This is the moving body of a linear stage, guided by balls in a U-rail and driven by a ball screw. From the screw's axis, the rail's walls stand at y ±22 and its floor at z -14. Guide balls of 3.175 run at y ±21.8, z 0 and -6, bear at 45 degrees, and must return inside the body through turns of 3.5 mm radius in 7 mm end caps. The screw is 10 mm with a right-hand lead of 10, and 2.5 balls on a 10.4 circle; a 4 mm tube, reaching down to z -11.6, brings them back. The load bolts on at z 10.5 with M5 on 30 x 30, 8 mm of thread, and a sensor flag with M2 on 8 x 30. Its dynamic ratings are 11,600 N down, for the guide, and 1,760 N along, for the screw. We need 2,000 a year.

Only 10.5 mm lies between the screw's axis and the load, too little for a separate nut with a wall round it. So the nut's groove is cut straight into the body, in an 11 mm bore 20 long, with 13 mm grease rooms at its ends. The deck keeps 2 mm of steel over them.

Balls need hard tracks and the M5 threads need a tough core, hence 16MnCr5: milled, bored and chased, case hardened with the threads masked, as carbon would make them brittle, then lapped in the nut and ground on tracks and pads.

The body is 54 long and 43.2 wide, 0.4 clear of each wall. The 3.6 return holes lie lower than their tracks, on a 30 degree lean, and the upper ones pass about 1 mm under the points of the M5 holes. Level with their tracks they would meet them.

Below, a slot and two wells take the return tube. The wells open into the groove, so the nut can be filled from underneath.

The part in build123d (millimetres):

```python
"""Block. Carriage and ball nut in one. Origin: its middle, on the screw's axis."""

import math
from build123d import *

PITCH = {2: 0.4, 2.5: 0.45, 3: 0.5, 4: 0.7, 5: 0.8}  # ISO coarse threads
MOUTH = 0.15  # countersink at a tapped or reamed hole
POINT = 140  # point angle of the drills
GUIDE_BALL = 3.175  # picked by grade to leave each block between 0.002 of play and 0.004 of preload; the screw's balls are graded too
ROW_Y, ROW_Z = 21.8, (0, -6)  # ball centres
TRACK_R = 1.65  # ground arcs of 0.52 d, which bear 22 kN at rest by ISO 14728; a ball of the middle grade touches rail and block
TRACK_SHIFT = (TRACK_R - GUIDE_BALL / 2) * math.sqrt(0.5)  # from a ball's centre to its track's, in y and in z
MID_Z = sum(ROW_Z) / 2
TURN_R, TURN_LEAN, WAY_D = 3.5, 30, 3.6  # the turns lean down, so that the return holes pass under the M5 holes
TURN_LIFT = (0, 0.15)  # square to their lean: the lower turns stand off, so that their balls pass over the edge of the rail's track
WAY_MOUTH = 0.25  # lead-in at both ends of the block's tracks and return holes
BLOCK_TRACKS = [(ROW_Y + TRACK_SHIFT, z + math.copysign(TRACK_SHIFT, z - MID_Z)) for z in ROW_Z]
TURN_Y, TURN_Z = TURN_R * math.cos(math.radians(TURN_LEAN)), TURN_R * math.sin(math.radians(TURN_LEAN))
TURN_CENTRES = [(ROW_Y - TURN_Y - lift * TURN_Z / TURN_R, z - TURN_Z + lift * TURN_Y / TURN_R) for z, lift in zip(ROW_Z, TURN_LIFT)]
RETURN_HOLES = [(side * (y - TURN_Y), z - TURN_Z) for side in (-1, 1) for y, z in TURN_CENTRES]
LEAD = 10
SCREW_BALL, BALL_CIRCLE, ARCH_R = 2.5, 10.4, 1.35  # pointed-arch groove, radius 0.54 d
CONTACT, ARCH_END = 45, 60  # degrees from the groove's bottom: where a ball bears, and where the arch runs out in a straight flank
SCREW_PLAY = 0.003  # the gap at each contact, which gives 0.018 of backlash; the balls are graded to keep it under 0.02
LEAD_ANGLE = math.atan(LEAD / (math.pi * BALL_CIRCLE))
BLOCK_L, BLOCK_TOP_W = 54, 37.4
BLOCK_W, BLOCK_BOTTOM, BLOCK_CORNER = 43.2, -13, 0.5
PAD_Z, NOTCH_Z, DECK_Z = 10.5, 9.5, 8.5  # pads, the notches between them, and the deck between the two pairs
PAD_W, NOTCH_L = 10, 15
LOAD_HOLES = [(x, y) for x in (-15, 15) for y in (-15, 15)]  # M5, the load's pattern 30 x 30
FLAG_HOLES = [(x, y) for x in (-4, 4) for y in (-15, 15)]  # M2, for a sensor flag
LOAD_THREAD_L, FLAG_THREAD_L = 8, 4
LEDGE_Z, SLOT_W, SLOT_Z = 7, 1.6, 4.8  # ledge and slot of a side seal
NUT_X, NUT_L, NUT_BORE, NUT_RELIEF = 5, 20, 11, 13  # the nut's middle, its length and bore, the grease room at its ends, into which the tube's wells open
NUT_TURNS = 1.5
TUBE_D = 4
TUBE_DROP = 9.6
NUT_END = NUT_TURNS * LEAD / 2  # the loaded balls end here, level with the axis
TUBE_MOUTH = Vector(NUT_END, -BALL_CIRCLE / 2, 0)  # one leg starts here and runs on along the helix's tangent; the other lies opposite
TUBE_LEG = Vector(math.sin(LEAD_ANGLE), 0, -math.cos(LEAD_ANGLE))
TUBE_CORNER = TUBE_MOUTH + TUBE_LEG * TUBE_DROP / math.cos(LEAD_ANGLE)  # where leg and straight would meet
TUBE_SKEW = math.degrees(math.atan2(TUBE_CORNER.Y, TUBE_CORNER.X))
TUBE_SEAT, TUBE_SLOT_L = 4.1, 14  # slot in the block for the tube's straight
WELL_X = (NUT_END - 0.05, NUT_END + 1.4)  # a well of that width takes each leg; the nut is filled through it
BEND_ROOM, BEND_ROOM_W, BEND_ROOM_Z = (7.2, 9.6), 5.4, -4.4  # from the nut's middle along the tube
CLAMP_SCREW_Y = 9.5
CLAMP_PRESS = 0.15  # the tube stands proud of the clamp's seat, so the strip springs over it with 25 N
CLAMP_Z = CLAMP_PRESS - TUBE_DROP - TUBE_D / 2
CLAMP_POCKET, CLAMP_POCKET_R, CLAMP_THREAD_L = (8, 25.4), 2, 4.5
CAP_SCREWS, CAP_THREAD_L = [(-12.7, 1.5), (12.7, 1.5)], 6.5  # M2.5
PEGS = [(-8, -9), (8, -9)]
PEG_HOLE_D = 2.5
PEG_HOLE_L = 3
WEB_W = 0.9
FOOT_Z = 6
UP = (Align.CENTER, Align.CENTER, Align.MIN)
DOWN = (Align.CENTER, Align.CENTER, Align.MAX)


def turned(points):
    """A solid of revolution about Z through (diameter, z) points."""
    with BuildPart() as solid:
        with BuildSketch(Plane.XZ):
            Polygon(*[(d / 2, z) for d, z in points], align=None)
        revolve(axis=Axis.Z)
    return solid.part


def point_length(d):
    return d / 2 / math.tan(math.radians(POINT / 2))


def drilled_depth(d, length):
    """How deep the tap drill's full diameter goes."""
    return length + 3 * PITCH[d]


def tapped(d, length):
    """The room of a blind tapped hole that goes down from z = 0."""
    core, deep = d - PITCH[d], drilled_depth(d, length)
    return turned([(0, 0), (d + 2 * MOUTH, 0), (d, -MOUTH), (d, -length), (core, -length), (core, -deep), (0, -deep - point_length(core))])


def blind(d, length):
    """The room of a blind drilled or reamed hole that goes down from z = 0."""
    return turned([(0, 0), (d + 2 * MOUTH, 0), (d, -MOUTH), (d, -length), (0, -length - point_length(d))])


def mirrored(half):
    """A closed outline from its right half."""
    return half + [(-y, z) for y, z in reversed(half)]


def both_sides(points):
    return [(side * y, z) for side in (-1, 1) for y, z in points]


def arch(way, angle, beyond=0.0):
    """A point of the ball groove's flank in a plane through the axis, as (radius, along). way is -1 in the screw, 1 in the nut;
    angle is taken from the groove's bottom, across the helix; beyond goes on from there along the tangent."""
    shift, a, c = ARCH_R - SCREW_BALL / 2 - SCREW_PLAY, math.radians(angle), math.radians(CONTACT)
    out = BALL_CIRCLE / 2 + way * (ARCH_R * math.cos(a) - shift * math.cos(c) - beyond * math.sin(a))
    across = ARCH_R * math.sin(a) - shift * math.sin(c) + beyond * math.cos(a)
    behind = across * math.sin(LEAD_ANGLE)
    return math.hypot(out, behind), across * math.cos(LEAD_ANGLE) + LEAD * math.atan2(behind, out) / (2 * math.pi)


ARCH_APEX = math.degrees(math.asin((1 - (SCREW_BALL / 2 + SCREW_PLAY) / ARCH_R) * math.sin(math.radians(CONTACT))))


def groove_turn(way):
    """One turn of the ball groove about Z, from +X at z = 0."""
    apex, (r1, a1), (r2, a2), (r3, a3) = (arch(way, ARCH_APEX)[0], 0), arch(way, CONTACT), arch(way, ARCH_END), arch(way, ARCH_END, ARCH_R / 2)
    with BuildPart() as turn:
        with BuildLine() as path:
            Helix(LEAD, LEAD, BALL_CIRCLE / 2)
        with BuildSketch(Plane.XZ):
            with BuildLine():
                ThreePointArc((r2, a2), (r1, a1), apex)
                ThreePointArc(apex, (r1, -a1), (r2, -a2))
                Polyline((r2, -a2), (r3, -a3), (r3, a3), (r2, a2))
            make_face()
        sweep(path=path.line, is_frenet=True)
    return turn.part


def block_flank(hooked=False):
    """The right half of the outline that block and end caps share, from the bottom up to the side seal's slot."""
    side, top = BLOCK_W / 2, BLOCK_TOP_W / 2
    ledge = [(top + WEB_W, LEDGE_Z), (top + WEB_W, FOOT_Z), (top + SLOT_W, FOOT_Z)] if hooked else [(top + SLOT_W, LEDGE_Z)]
    return [(side - BLOCK_CORNER, BLOCK_BOTTOM), (side, BLOCK_BOTTOM + BLOCK_CORNER), (side, LEDGE_Z), *ledge, (top + SLOT_W, SLOT_Z), (top, SLOT_Z)]


top, half = BLOCK_TOP_W / 2, BLOCK_L / 2
ends = [Plane.YZ.offset(half), Plane(origin=(-half, 0, 0), x_dir=(0, -1, 0), z_dir=(-1, 0, 0))]
under = Location((NUT_X, 0, 0), (0, 0, TUBE_SKEW))
with BuildPart() as block:
    with BuildSketch(Plane.YZ):
        Polygon(*mirrored(block_flank() + [(top, PAD_Z), (top - PAD_W, PAD_Z), (top - PAD_W, DECK_Z)]), align=None)
        with Locations(*both_sides(BLOCK_TRACKS)):
            Circle(TRACK_R, mode=Mode.SUBTRACT)
        with Locations(*RETURN_HOLES):
            Circle(WAY_D / 2, mode=Mode.SUBTRACT)
    extrude(amount=half, both=True)
    with Locations((0, 0, NOTCH_Z)):
        Box(NOTCH_L, BLOCK_W, PAD_Z, align=UP, mode=Mode.SUBTRACT)
    with Locations(*[(x, y, PAD_Z) for x, y in LOAD_HOLES]):
        add(tapped(5, LOAD_THREAD_L), mode=Mode.SUBTRACT)
    with Locations(*[(x, y, NOTCH_Z) for x, y in FLAG_HOLES]):
        add(tapped(2, FLAG_THREAD_L), mode=Mode.SUBTRACT)
    with Locations(*[end.location * Pos(at) for end in ends for at in CAP_SCREWS]):
        add(tapped(2.5, CAP_THREAD_L), mode=Mode.SUBTRACT)
    with Locations(*[end.location * Pos(at) for end in ends for at in PEGS]):
        add(blind(PEG_HOLE_D, PEG_HOLE_L), mode=Mode.SUBTRACT)
    for ways, r in ((RETURN_HOLES, WAY_D / 2), (both_sides(BLOCK_TRACKS), TRACK_R)):
        with Locations(*[end.location * Pos(at) for end in ends for at in ways]):
            Cone(r - WAY_MOUTH, r + WAY_MOUTH, 2 * WAY_MOUTH, align=DOWN, mode=Mode.SUBTRACT)
    first, last = NUT_X - NUT_L / 2, NUT_X + NUT_L / 2
    with Locations(Plane.YZ):
        add(turned([(0, -half), (NUT_RELIEF, -half), (NUT_RELIEF, first), (NUT_BORE, first), (NUT_BORE, last), (NUT_RELIEF, last), (NUT_RELIEF, half), (0, half)]), mode=Mode.SUBTRACT)
    turn = groove_turn(1)
    for k in (-1, 0, 1, 2):
        with Locations(Plane.YZ.offset(NUT_X - NUT_END + (k - 0.75) * LEAD).location * Rot(0, 0, 90)):
            add(turn, mode=Mode.SUBTRACT)
    # Seat of the return tube and its clamp
    with BuildSketch(Plane(under * Pos(0, 0, TUBE_D / 2 - TUBE_DROP))):
        SlotCenterToCenter(TUBE_SLOT_L, TUBE_SEAT)
    extrude(amount=BLOCK_BOTTOM, mode=Mode.SUBTRACT)
    with BuildSketch(Plane(under * Pos(0, 0, BEND_ROOM_Z))):
        with Locations(*[(side * sum(BEND_ROOM) / 2, 0) for side in (-1, 1)]):
            SlotCenterToCenter(BEND_ROOM[1] - BEND_ROOM[0], BEND_ROOM_W)
    extrude(amount=BLOCK_BOTTOM, mode=Mode.SUBTRACT)
    with BuildSketch():
        with Locations(*[(NUT_X + side * sum(WELL_X) / 2, side * TUBE_MOUTH.Y) for side in (-1, 1)]):
            SlotCenterToCenter(WELL_X[1] - WELL_X[0], TUBE_SEAT)
    extrude(amount=BLOCK_BOTTOM, mode=Mode.SUBTRACT)
    with BuildSketch(Plane.XY.offset(CLAMP_Z)):
        with Locations((NUT_X, 0)):
            RectangleRounded(*CLAMP_POCKET, CLAMP_POCKET_R)
    extrude(amount=BLOCK_BOTTOM, mode=Mode.SUBTRACT)
    with Locations(*[Location((NUT_X, side * CLAMP_SCREW_Y, CLAMP_Z), (180, 0, 0)) for side in (-1, 1)]):
        add(tapped(2.5, CLAMP_THREAD_L), mode=Mode.SUBTRACT)

result = block.part
```
